- Front shell of a joint between two trunking lengths. It plugs on from the front and must keep out dust and water jets.
- Datum: joint middle, z from the casings' front face.
- Casings: 92 mm wide, from z = −19.5 to 0, with edge lips 1.8 mm thick up to z = 8. Ends 4 mm apart.
- Rear plate: 200 × 98 mm, behind the casings, its face at z = −21.5. It carries a foam gasket, 3 mm thick when free, which this part's skirts press to 2 mm.
- Contact block inside: 112 × 61.6 mm, top at z = 7.9, hung from this part by four 3.5 mm plastic pegs at (±51, ±25). O-rings 3.5 × 1.5 round the pegs, seated in the block's top, seal against this part.
- Screws: M6 × 35 at (±78, ±34.5), necks 4.5 mm, threaded over the last 8 mm. They must stay with the part when undone. Clamp 3.3 kN each through 12 mm washers; O-rings 4.5 × 2 on the necks. Inside the casings, steel sleeves 11 mm across carry the clamp from the front sheet to the back.
- Rubber seals round both casings, centred at x = ±92.5, 9 mm wide.
- It shares earth-fault current. 20,000 a year.

The shell needs deep skirts, seal grooves and solid screw seats, and it must conduct. Die-cast aluminium A380 gives all of that in one shot, and 20,000 a year carries the tool. A pressed sheet would need separate seats and seal carriers.

Skirts run back over the casings to z = −19.5, with 0.4 mm of room round the lips. The middle rises as a panel to z = 9.5, which leaves a 1.6 mm wall over the contact block. Its four holes take the pegs. End beads, 15 mm long and 101 mm wide, house the seals.

At each screw a boss rises to z = 4.2 and its underside lands on the casing, so the clamp passes straight through. A 7.7 mm gland squeezes the O-ring on the screw's neck, whatever the torque. Below it, a short M6 thread lets the screw's own thread through once; the screw then hangs by its neck. Cored walls have at least 2° of draft.

The part in FreeCAD (millimetres):

```python
"""Joint cover."""

from math import pi, radians, sin, tan

import FreeCAD as App
import Part
from FreeCAD import Vector

BOLT_X = 78
BOLT_Y = 34.5
DRAFT = 1
DOME_DRAFT = 30
PLAY = 0.2
CORNER_R = 0.5
CASING_W, CASING_D, LIP_H = 92, 27.5, 8
SHEET = 0.6
JOINT_L, JOINT_W, RIM_H, RIM_R, VALLEY_W, VALLEY_Z = 200, 98, 10, 2, 83.6, 3
BEAD_L, BEAD_W, BEAD_H, BEAD_CORNER, BEAD_R = 15, 101, 11.5, 3.5, 2.5
PIP_L, PIP_W, PIP_H = 12, 5, 0.4
PANEL_H, PANEL_R, PANEL_CORNER = 9.5, 1.5, 6
PANEL_FOOT, PANEL_TOP = [(70, 29), (45, 39)], [(67, 27), (52, 33)]  # the corners of one quarter
GUSSET_X, GUSSET_T, GUSSET_H = 39.5, 2.8, 8.5
STUD_X = 51
STUD_Y = 25
CAST_WALL, CAST_PLAY, CAST_R, VALLEY_R = 1.6, 0.4, 0.8, 0.6
CAST_DRAFT, SKIRT_DRAFT, CORE_DRAFT = 2, 2.2, 3.5
STUD_D = 3.5
SCREW_CORE = 4.4
JOINT_SEAL_L, JOINT_SEAL_ROOM, BACKING_T = 9, 2, 3
SCREW_BOSS_D, SCREW_BOSS_Z = 13, 4.2
SCREW_SEAT_D = 7.7
SCREW_SEAT_H = 2.5
SCREW_D = 6
HEAD_D = 12
BACK_Z = LIP_H - CASING_D
LIP_Y = CASING_W / 2 - 3 * SHEET
BOLTS = [(x, y) for x in (BOLT_X, -BOLT_X) for y in (BOLT_Y, -BOLT_Y)]
STUDS = [(x, y) for x in (STUD_X, -STUD_X) for y in (STUD_Y, -STUD_Y)]
BEAD_X = (JOINT_L - BEAD_L) / 2
GROOVE_TOP = LIP_H + JOINT_SEAL_ROOM
CAP_TOP = PANEL_H - CAST_WALL


def edges_at(shape, z):
    """The edges that lie flat at that height."""
    return [e for e in shape.Edges if e.BoundBox.ZMin > z - 0.01 and e.BoundBox.ZMax < z + 0.01]


def both_sides(half):
    """A section's points, from those of its right half."""
    return [*half, *[(-u, v) for u, v in reversed(half)]]


def outline(points, radii, inset=0):
    """A closed wire with a radius for each corner; an inset moves its sides inwards, or outwards if negative."""
    corners = []
    for i, (point, radius) in enumerate(zip(points, radii)):
        back = (points[i - 1] - point).normalize()
        ahead = (points[(i + 1) % len(points)] - point).normalize()
        middle = (back + ahead).normalize()
        half = back.getAngle(ahead) / 2
        corner = point + middle * (inset / sin(half))
        r = radius - inset if radius else 0
        reach = r / tan(half)
        corners.append((corner + back * reach, corner + middle * (r / sin(half) - r), corner + ahead * reach, r))
    edges = []
    for i, (start, mid, end, r) in enumerate(corners):
        if r:
            edges.append(Part.Arc(start, mid, end).toShape())
        edges.append(Part.LineSegment(end, corners[(i + 1) % len(corners)][0]).toShape())
    return Part.Wire(edges)


def block(x, length, width, radius, z, height, taper):
    """A drafted block on a rectangle at height z, upwards or downwards; it narrows away from there, or widens if the taper is negative."""
    points = [Vector(x + u * length / 2, v * width / 2, z) for u, v in ((1, -1), (1, 1), (-1, 1), (-1, -1))]
    end = outline(points, [radius] * 4, abs(height) * tan(radians(taper)))
    return Part.makeLoft([outline(points, [radius] * 4), end.translated(Vector(0, 0, height))], True, True)


def plugs(places, radius, top, depth, taper):
    """Drafted round plugs, down from their top; they narrow downwards, or widen if the taper is negative."""
    foot = radius - depth * tan(radians(taper))
    if taper == 0:
        return [Part.makeCylinder(radius, depth, Vector(x, y, top - depth)) for x, y in places]
    return [Part.makeCone(foot, radius, depth, Vector(x, y, top - depth)) for x, y in places]


def slot(x, z, radius):
    """Outline of a pip on an end bead."""
    y = (PIP_L - PIP_W) / 2
    a, b = Vector(x + radius, y, z), Vector(x - radius, y, z)
    c, d = Vector(x - radius, -y, z), Vector(x + radius, -y, z)
    return Part.Wire([
        Part.Arc(a, Vector(x, y + radius, z), b).toShape(),
        Part.LineSegment(b, c).toShape(),
        Part.Arc(c, Vector(x, -y - radius, z), d).toShape(),
        Part.LineSegment(d, a).toShape(),
    ])


def panel_outline(corners, z, inset=0):
    """An outline of the joint cover's raised panel, from the corners of one quarter."""
    points = both_sides([*[(x, -y) for x, y in reversed(corners)], *corners])
    return outline([Vector(x, y, z) for x, y in points], [PANEL_CORNER] * len(points), inset)


def casing_room():
    """Section of the room for the casing in the joint cover, from the skirts' edges over the lips to the front face."""
    outer, inner, top = CASING_W / 2 + CAST_PLAY, LIP_Y - CAST_PLAY, LIP_H + CAST_PLAY
    points = both_sides([(outer + (top - BACK_Z) * tan(radians(SKIRT_DRAFT)), BACK_Z), (outer, top), (inner, top), (inner - top * tan(radians(CORE_DRAFT)), 0)])
    return Part.Face(outline([Vector(-JOINT_L, y, z) for y, z in points], [0, *[CAST_R] * 6, 0]))


def seal_groove():
    """The room inside an end bead, about the bead's middle; a rib stands in it to back the seal between the casing's lips."""
    groove = block(0, JOINT_SEAL_L, CASING_W + 2 * JOINT_SEAL_ROOM, CAST_R + PLAY, GROOVE_TOP, BACK_Z - GROOVE_TOP, -CAST_DRAFT)
    groove = groove.cut(block(0, BACKING_T, 2 * (LIP_Y - JOINT_SEAL_ROOM), CAST_R, GROOVE_TOP, -LIP_H, CORE_DRAFT))
    return groove.makeFillet(CAST_R, edges_at(groove, GROOVE_TOP))


tapped = True

panel = Part.makeLoft([panel_outline(PANEL_FOOT, VALLEY_Z), panel_outline(PANEL_TOP, PANEL_H)], True, True)
room = Part.makeLoft([panel_outline(PANEL_FOOT, 0, CAST_WALL / 2), panel_outline(PANEL_TOP, CAP_TOP, CAST_WALL * 0.75)], True, True)
section, groove = casing_room(), seal_groove()

cover = block(0, 2 * BEAD_X, JOINT_W, 0, BACK_Z, RIM_H - BACK_Z, DRAFT)
# the valley between the rims that cover the casing's lips
cover = cover.cut(block(0, JOINT_L, VALLEY_W, 0, RIM_H, VALLEY_Z - RIM_H, CAST_DRAFT))
cover = cover.makeFillet(RIM_R, [e for e in edges_at(cover, RIM_H) if e.BoundBox.XLength > JOINT_W])
panel = panel.makeFillet(PANEL_R, edges_at(panel, PANEL_H))
gussets = [block(x, GUSSET_T, VALLEY_W + 2 * CAST_WALL, 0, VALLEY_Z, GUSSET_H - VALLEY_Z, CAST_DRAFT) for x in (-GUSSET_X, GUSSET_X)]
# end beads house the seals; they run right back to the parting
beads = [block(x, BEAD_L, BEAD_W, BEAD_CORNER, BACK_Z, BEAD_H - BACK_Z, DRAFT) for x in (-BEAD_X, BEAD_X)]
beads = [bead.makeFillet(BEAD_R, edges_at(bead, BEAD_H)) for bead in beads]
cover = cover.fuse([panel, *gussets, *beads]).removeSplitter()
cover = cover.makeFillet(VALLEY_R, edges_at(cover, VALLEY_Z))
pip_top = PIP_W / 2 - PIP_H * tan(radians(DOME_DRAFT))
pips = [Part.makeLoft([slot(x, BEAD_H, PIP_W / 2), slot(x, BEAD_H + PIP_H, pip_top)], True, True) for x in (-BEAD_X, BEAD_X)]
cover = cover.fuse(pips)

# Room for the two casings, the contact block and the seals
cover = cover.cut(section.extrude(Vector(2 * JOINT_L, 0, 0)))
cover = cover.cut(room)
cover = cover.makeFillet(CAST_R, edges_at(cover, CAP_TOP))
cover = cover.cut([groove.translated(Vector(x, 0, 0)) for x in (-BEAD_X, BEAD_X)])

# bosses under the screws' washers
cover = cover.fuse(plugs(BOLTS, SCREW_BOSS_D / 2, SCREW_BOSS_Z, SCREW_BOSS_Z - VALLEY_Z, -CORE_DRAFT))
# glands of the O-rings on the screws' necks
cover = cover.cut(plugs(BOLTS, SCREW_SEAT_D / 2, SCREW_BOSS_Z, SCREW_SEAT_H, CORE_DRAFT))
cover = cover.makeFillet(CORNER_R, [e for e in edges_at(cover, SCREW_BOSS_Z) if e.Length < pi * HEAD_D])
# tapped M6: a screw's thread is run through, and it then hangs captive by its neck
cover = cover.cut(plugs(BOLTS, (SCREW_D if tapped else SCREW_CORE) / 2, VALLEY_Z, VALLEY_Z, 0 if tapped else -CORE_DRAFT))
cover = cover.cut(plugs(STUDS, (STUD_D + PLAY) / 2, PANEL_H, CAST_WALL, -CORE_DRAFT))

result = cover
Part.show(result)
```
